Strapped to a drone's leg, a 22 mm tube, this box keeps snow and splashes off a logging computer of 78 x 108 x 25 mm and 110 g; 600 are needed a year. With z outward from the leg's axis, y up the leg and x across, straps pass round the tube at y = ±32 with 2.9 mm screws at x = ±18. A flat lid on 1 mm sealing foam takes 2.9 mm screws at (±33, 44), (33, −44) and (−25, −28), where the computer leaves 7 mm openings. Three 5 mm cables enter from the leg's side at (−32, −48), (−20, −48) and (21, 47), a network plug 14.5 mm wide and 11 mm thick comes in from below at x = −27, and a 5.5 mm round plug from the +x side at y = −24, both centred at z = 36, near the lid.

The computer sets the inside, so the case is 84 x 114 mm outside with 2.2 mm walls. Even at the floor, where 1° of draft narrows it, about 0.7 mm is left across the computer's width. I mould it in ASA, which stands sunlight.

Two saddle ribs and four bosses reach from the back to within 1 mm of the leg's axis, and the ribs are cut to the tube's radius. The straps therefore pull the case onto the tube before they meet the bosses.

The lid rests on four posts that stand 0.7 mm above the rim, which squeezes the 1 mm foam by 30% however hard the screws are turned. The cables enter through 8 mm holes for grommets in the back. The network plug gets a notch open to the rim, facing down so that water runs away from it, and the mould forms it without a slide. The round plug's 6 mm hole is drilled afterwards.

The part in CadQuery (millimetres):

```python
"""Logger case."""

from math import radians, tan
import cadquery as cq

DRAFT, PIN_DRAFT = 1, 0.6
PILOT = {2.2: 1.8, 2.9: 2.4, 3.5: 2.9}  # holes for thread-forming screws
GROMMET_D = 8
GASKET_GAP = 0.7
WALL = 2.2
LEG_D = 22
LOGGER_W = 84
LOGGER_H = 114
LOGGER_BACK = 15
LOGGER_RIM = 42
LOGGER_R = 4
LOGGER_SCREWS = [(-33, 44), (33, 44), (33, -44), (-25, -28)]
STRAP_YS = (-32, 32)
STRAP_SCREW_X = 18
SADDLE_Z = 1
LOGGER_PORTS = [(-32, -48), (-20, -48), (21, 47)]  # radar supply, radar data, aircraft
NET_X = -27
NET_W = 15
JACK_Y = -24
JACK_D = 6
NOTCH_Z = 30


def bosses(spots, root, tip, d):
    """Drafted posts along z, d across at the tip."""
    root_r = d / 2 + abs(tip - root) * tan(radians(PIN_DRAFT))
    return (
        cq.Workplane("XY", origin=(0, 0, root))
        .pushPoints(spots)
        .circle(root_r)
        .extrude(tip - root, taper=PIN_DRAFT)
    )


def cored(spots, mouth, bottom, d):
    """Drafted holes along z, d across at half their depth."""
    return bosses(spots, mouth, bottom, d - abs(bottom - mouth) * tan(radians(PIN_DRAFT)))


STRAP_SCREWS = [(s * STRAP_SCREW_X, y) for y in STRAP_YS for s in (-1, 1)]
LOGGER_TOP, PLUG_Z = LOGGER_RIM + GASKET_GAP, (NOTCH_Z + LOGGER_RIM) / 2


def logger_form(inset=0):
    outline = (
        cq.Sketch()
        .rect(LOGGER_W - 2 * inset, LOGGER_H - 2 * inset)
        .vertices()
        .fillet(LOGGER_R - inset)
    )
    return (
        cq.Workplane("XY", origin=(0, 0, LOGGER_RIM))
        .placeSketch(outline)
        .extrude(-(LOGGER_RIM - LOGGER_BACK - inset), taper=DRAFT)
    )


def make_logger_case():
    ports = (
        cq.Workplane("XY", origin=(0, 0, LOGGER_BACK))
        .pushPoints(LOGGER_PORTS)
        .circle(GROMMET_D / 2)
        .extrude(WALL)
    )
    case = (
        logger_form()
        .cut(logger_form(WALL))
        .union(bosses(LOGGER_SCREWS, LOGGER_BACK + WALL, LOGGER_TOP, 5.8))
        .cut(cored(LOGGER_SCREWS, LOGGER_TOP, LOGGER_TOP - 14, PILOT[2.9]))
        .cut(ports)
    )

    # saddles on the leg
    saddles = (
        cq.Workplane("XY", origin=(0, 0, LOGGER_BACK))
        .pushPoints([(0, y) for y in STRAP_YS])
        .rect(2 * STRAP_SCREW_X, 2.8)
        .extrude(-(LOGGER_BACK - SADDLE_Z), taper=PIN_DRAFT)
    )
    leg = cq.Workplane("XZ").circle(LEG_D / 2).extrude(LOGGER_H / 2, both=True)
    case = (
        case.union(saddles)
        .union(bosses(STRAP_SCREWS, LOGGER_BACK, SADDLE_Z, 6.5))
        .cut(cored(STRAP_SCREWS, SADDLE_Z, LOGGER_BACK - 1, PILOT[2.9]))
        .cut(leg)
    )

    # the network plug's notch faces down
    depth = LOGGER_RIM - NOTCH_Z
    rim_x = (NET_W + 1) / 2
    end_x = rim_x - depth * tan(radians(2))
    notch = (
        cq.Workplane("XZ", origin=(NET_X, -LOGGER_H / 2, LOGGER_RIM))
        .polyline([(-rim_x, 0), (-end_x, -depth), (end_x, -depth), (rim_x, 0)])
        .close()
        .extrude(-4)
    )
    jack = (
        cq.Workplane("YZ", origin=(LOGGER_W / 2, 0, 0))
        .center(JACK_Y, PLUG_Z)
        .circle(JACK_D / 2)
        .extrude(4, both=True)
    )
    return case.cut(notch).cut(jack)


result = make_logger_case()
```
